The grid unit of an ion source, up to 15 kg, is lifted in and out from the front by one person. Three pins on its rim lead it in. If its screws are removed while the source lies on its side, the pins must keep it from sliding out. On the bench the unit stands on them. Distances count back from the rim's rear face.

- Rim: 6 mm thick, with an 8 mm through hole for each pin, 193 mm from the axis. A cover lies on its front.
- Frame: 12 mm thick, against the rim when seated, with 10.4 mm holes for the pins.
- The unit's rearmost ring ends at 27.2 mm, and the thin dished grid on it bulges back through its bore to 30.9 mm. Neither may touch the bench. The pins should enter before the ring reaches the frame.
- A fixed plate lies at 43 mm.
- Vacuum; no grease.
- Quantity: 120 a year.

One turned 304L pin can guide, hook and stand.

**Length.** It reaches back 36 mm. That is 8.8 mm beyond the rearmost ring and 5.1 mm beyond the grid's bulge, so both clear the bench and the pins enter the frame first. It stops 7 mm short of the fixed plate.

**Guiding.** The tip tapers from 10 to 6 mm to find the hole. When seated, a 10 mm land at the root lies in the frame with 0.2 mm of play all round.

**Hook.** Between 9 and 23 mm the pin is necked to 8 mm. If the unit slides out by 11 mm, the 12 mm frame lies in this neck. The unit drops, and the square step at 23 mm catches behind the frame. Lifting the unit frees it.

**Strength.** If one pin takes all 147 N where its tip begins to taper, the stress at its root is 147 × 31 / 50 = 91 MPa.

**Seat.** 8.04 mm in diameter for a press fit, with a tapered lead. At 5.5 mm long it stays below the cover.

CAD program (build123d, mm):

```python
"""Guide pin. Leads the optics in, hooks behind the frame if they slide out unscrewed, and is their foot on the bench."""

from build123d import *

GUIDE_D = 10
GUIDE_L = 36
GUIDE_SEAT_D, GUIDE_SEAT_L, GUIDE_TIGHT = 8, 5.5, 0.04
GUIDE_LAND, GUIDE_NECK_D, GUIDE_NECK_ZS, GUIDE_TIP_D, GUIDE_CONE = 6, 8, (9, 23), 6, 5
GUIDE_PROFILE = [
    (GUIDE_SEAT_D / 2 - 0.3, -GUIDE_SEAT_L), ((GUIDE_SEAT_D + GUIDE_TIGHT) / 2, 0.6 - GUIDE_SEAT_L), ((GUIDE_SEAT_D + GUIDE_TIGHT) / 2, 0),
    (GUIDE_D / 2, 0), (GUIDE_D / 2, GUIDE_LAND), *[(GUIDE_NECK_D / 2, z) for z in GUIDE_NECK_ZS],
    (GUIDE_D / 2, GUIDE_NECK_ZS[1]), (GUIDE_D / 2, GUIDE_L - GUIDE_CONE), (GUIDE_TIP_D / 2, GUIDE_L),
]
profile = [(0, -GUIDE_SEAT_L), *GUIDE_PROFILE, (0, GUIDE_L)]

with BuildPart() as blank:
    with BuildSketch(Plane.XZ):
        Polygon(*profile, align=None)
    revolve(axis=Axis.Z)

result = blank.part
```
